- Locates a robot's battery on its chassis. Datum: the middle of the pack's underside; x runs forward and back, y to the right.
- Pack: 156 (x) x 300 (y) x 130 mm, edges rounded 5 mm, 11 kg. It must slide out to the left.
- Chassis: a flat plate with M6 threads at x ±18, y ±168.
- A hold-down strap, 60 mm wide, crosses the pack along y. Its left foot shares the two left threads. Its right end is a tongue 40 mm wide and 2 mm thick, 10 to 12 mm above the datum, which reaches out to y = 190 and must be held down there. The strap's full width ends beside the tongue in two shoulders at y = 181.5.
- Load: van knocks of 3 g, so 324 N sideways, and 108 N upward at the tongue.
- Dry, indoors. 20 needed a year.

A pack that leaves sideways can have walls only in front and behind; the strap holds its ends. I fold the tray from 2 mm S235, laser-cut and powder coated.

Lips 25 mm high stand in front and behind, 157 mm apart inside, which gives the pack 0.5 mm a side. The left end stays flat and open. An 80 mm wide strip of floor runs on past the pack at both ends to reach the four screws.

On the right this strip turns up at y = 182, and a slot of 42 x 5 mm in the upturn takes the strap's tongue. The slot's upper edge lies 12 mm above the pack's underside, level with the tongue's top, so it holds the tongue down. The 11 mm of steel above the slot works as a short beam: 108 N x 42/8 over 40 mm³ is 14 MPa. A knock to the right drives the strap's shoulders against the upturn, 12 mm above the middle of the floor's thickness: 324 N x 12 over 53 mm³ is 73 MPa at the fold, against a yield of 235.

A window of 120 x 250 mm lightens the floor, and the pack rests on the rim round it.

The part in build123d (millimetres):

```python
"""Battery tray. z = 0 is its own underside, 2 mm below the pack's. Open to the left: with the robot's left side shell and the strap's two screws off, the strap draws the battery out"""

from build123d import *

CLEAR = {3: 3.4, 4: 4.5, 5: 5.5, 6: 6.6, 8: 9}  # ISO 273 medium


def grid(along, across, at=(0, 0)):
    """The corners of a rectangle of holes, or a pair if one pitch is 0."""
    return [(at[0] + x, at[1] + y) for x in sorted({-along / 2, along / 2}) for y in sorted({-across / 2, across / 2})]


THIN_T = 2
BATTERY_L = 156
BATTERY_W = 300
STRAP_W = 60
STRAP_SCREWS = grid(36, 336)
TONGUE_W, TONGUE_Z, KEEPER_Y = 40, 12, 182  # the strap's right end hooks into the tray
FIT_GAP = 0.5
FOOT_T = 8


def block(x, y, z, r=0, mode=Mode.ADD, plane=Plane.XY):
    """A pad or pocket between two x, two y and two z; one number is a centred width. r rounds its upright edges."""
    (x0, x1), (y0, y1), (z0, z1) = (span if isinstance(span, tuple) else (-span / 2, span / 2) for span in (x, y, z))
    with BuildSketch(plane.offset(z0)) as outline:
        with Locations(((x0 + x1) / 2, (y0 + y1) / 2)):
            RectangleRounded(x1 - x0, y1 - y0, r) if r else Rectangle(x1 - x0, y1 - y0)
    extrude(outline.sketch, z1 - z0, dir=plane.z_dir, mode=mode)


def pocket(x, y, z, r=0, plane=Plane.XY):
    block(x, y, z, r, Mode.SUBTRACT, plane)


def bosses(points, d, z0, z1, plane=Plane.XY, mode=Mode.ADD):
    with BuildSketch(plane.offset(z0)) as circles:
        with Locations(*points):
            Circle(d / 2)
    extrude(circles.sketch, z1 - z0, dir=plane.z_dir, mode=mode)


def holes(points, d, z0=0, z1=FOOT_T, plane=Plane.XY):
    bosses(points, d, z0, z1, plane, Mode.SUBTRACT)


def folded(corners, t, width, plane, r=None):
    """Sheet whose middle runs through the corners in that plane. The inside radius is one thickness unless r is given."""
    start, end = width if isinstance(width, tuple) else (-width / 2, width / 2)
    with BuildSketch(plane.offset(start)) as section:
        with BuildLine():
            FilletPolyline(*corners, radius=(r or t) + t / 2)
        trace(line_width=t)
    extrude(section.sketch, end - start, dir=plane.z_dir)


x, y, t = BATTERY_L / 2 + FIT_GAP + THIN_T / 2, KEEPER_Y + THIN_T / 2, THIN_T / 2
with BuildPart() as tray:
    folded([(-x, 25), (-x, t), (x, t), (x, 25)], THIN_T, BATTERY_W, Plane.XZ)
    folded([(-KEEPER_Y, t), (y, t), (y, 25)], THIN_T, STRAP_W + 20, Plane.YZ)
    pocket(120, 250, (0, THIN_T), 12)
    pocket(TONGUE_W + 2, (KEEPER_Y, KEEPER_Y + THIN_T), (TONGUE_Z - 3, TONGUE_Z + THIN_T))
    holes(STRAP_SCREWS, CLEAR[6])

result = tray.part
```
